- Purpose: bring three lines up through a trolley's sloping deck and keep them apart.
- Datum: centre of the foot on a 12 mm steel plate; y runs along the row of lines, z up.
- Lines, all upright: smoke hose, 22 mm, at y = −24; conduit fitting, M16 × 1.5 with a nut below, at y = 3; mains lead, 12 mm, at y = 23.
- Plate: a 78 × 26 mm slot for the lines and two 4.5 mm screw holes at x = ±26, used from below with 25 mm screws.
- Deck: an opening of 87 × 35 mm, about 140 mm up. The lines must emerge above it, at z = 168.
- Load: the weight of about a metre of hanging hose and conduit.
- Indoors; 200 a year.

A tall, thin-walled chimney with a closed top and two screw feet can be moulded in one piece. PC-ABS V0 suits a part that surrounds a mains lead.

The top is 84 × 32 mm with round ends, which passes the deck opening. The walls are 3 mm and widen toward the foot by 1 degree, so the core pulls out downward. At the foot the body is about 90 × 38 mm, wider than the deck opening, so the deck goes on after it.

Holes of 24, 16.4 and 13 mm in the 3 mm top give the hose and lead 1 to 2 mm of play and let the conduit fitting clamp. The 24 and 13 mm holes are rounded by 1 mm, above and below, because the smoke hose and the mains lead would chafe on square edges where they bend over. The feet are 8.6 mm bosses outside the body, clear of the lines, each tied to it by a rib 14 mm high. They are cored for 4.2 mm thread-forming screws, which engage 25 − 12 = 13 mm.

The part in FreeCAD (millimetres):

```python
"""Hose outlet. Brings the smoke hose, the conduit and the mains lead up through the deck.

Drawn where it stands in the trolley: the centre of its foot, the brief's datum, is at (-122, 88, 1010)."""

import math
import FreeCAD as App
import Part
from FreeCAD import Vector

ARM_Z = 1010
PLASTIC_PILOT = {2.9: 2.3, 4.2: 3.4}  # for thread-forming screws
DRAFT, HEAD_DRAFT = 1, 0.6  # in degrees: of walls, feet and ribs; of the screw holes
HOSE_D = 22
LEAD_D = 12
SMALL_GLAND = 16
SKIN = 3
OUTLET_AT, OUTLET_L, OUTLET_W, OUTLET_TOP = (-122, 88), 84, 32, 1178
OUTLET_BORES = ((-24, HOSE_D + 2), (3, SMALL_GLAND + 0.4), (23, LEAD_D + 1))  # along y, diameter


def lean(height, draft=DRAFT):
    """How far a drafted wall moves over a height."""
    return height * math.tan(math.radians(draft))


def core_pilots(shape, z, spots, screw, depth):
    """Moulded holes for thread-forming screws, with draft."""
    r = PLASTIC_PILOT[screw] / 2 + 0.05
    return shape.cut([Part.makeCone(r, r - lean(depth, HEAD_DRAFT), depth, Vector(x, y, z)) for x, y in spots])


def hull(a, b, r, z):
    """A band drawn tight round two circles of radius r, at height z."""
    a, b = Vector(a[0], a[1], z), Vector(b[0], b[1], z)
    along = (b - a).normalize() * r
    side = Vector(along.y, -along.x, 0)
    return Part.Wire([
        Part.LineSegment(a + side, b + side).toShape(),
        Part.Arc(b + side, b + along, b - side).toShape(),
        Part.LineSegment(b - side, a - side).toShape(),
        Part.Arc(a - side, a - along, a + side).toShape(),
    ])


OUTLET_SPOTS = tuple((OUTLET_AT[0] + way * (OUTLET_W / 2 + 10), OUTLET_AT[1]) for way in (-1, 1))


def outlet_outline(more, z):
    reach = (OUTLET_L - OUTLET_W) / 2
    x, y = OUTLET_AT
    return hull((x, y - reach), (x, y + reach), OUTLET_W / 2 + more, z)


def outlet_sections(wall=0.0):
    return [outlet_outline(lean(OUTLET_TOP - z) - wall, z) for z in (ARM_Z, OUTLET_TOP - wall)]


outlet = Part.makeLoft(outlet_sections(), True, True)
outlet = outlet.makeFillet(1.5, [e for e in outlet.Edges if e.CenterOfMass.z > OUTLET_TOP - 0.1])

rib = Part.makeLoft([hull(*OUTLET_SPOTS, 1.3 - lean(h), ARM_Z + h) for h in (0, 14)], True, True)
feet = [Part.makeCone(4.3, 4.3 - lean(16), 16, Vector(x, y, ARM_Z)) for x, y in OUTLET_SPOTS]
outlet = outlet.multiFuse([rib] + feet).removeSplitter()

outlet = outlet.cut(Part.makeLoft(outlet_sections(SKIN), True, True))
outlet = outlet.cut([
    Part.makeCylinder(d / 2, SKIN, Vector(OUTLET_AT[0], OUTLET_AT[1] + y, OUTLET_TOP - SKIN))
    for y, d in OUTLET_BORES
]).removeSplitter()

# Smoke hose and mains lead bend over the edges of their holes; the conduit's fitting clamps on square ones
rounded = [d / 2 for _, d in OUTLET_BORES[::2]]
outlet = outlet.makeFillet(1, [e for e in outlet.Edges if isinstance(e.Curve, Part.Circle) and round(e.Curve.Radius, 3) in rounded])

outlet = core_pilots(outlet, ARM_Z, OUTLET_SPOTS, 4.2, 16)

result = outlet
Part.show(result)
```
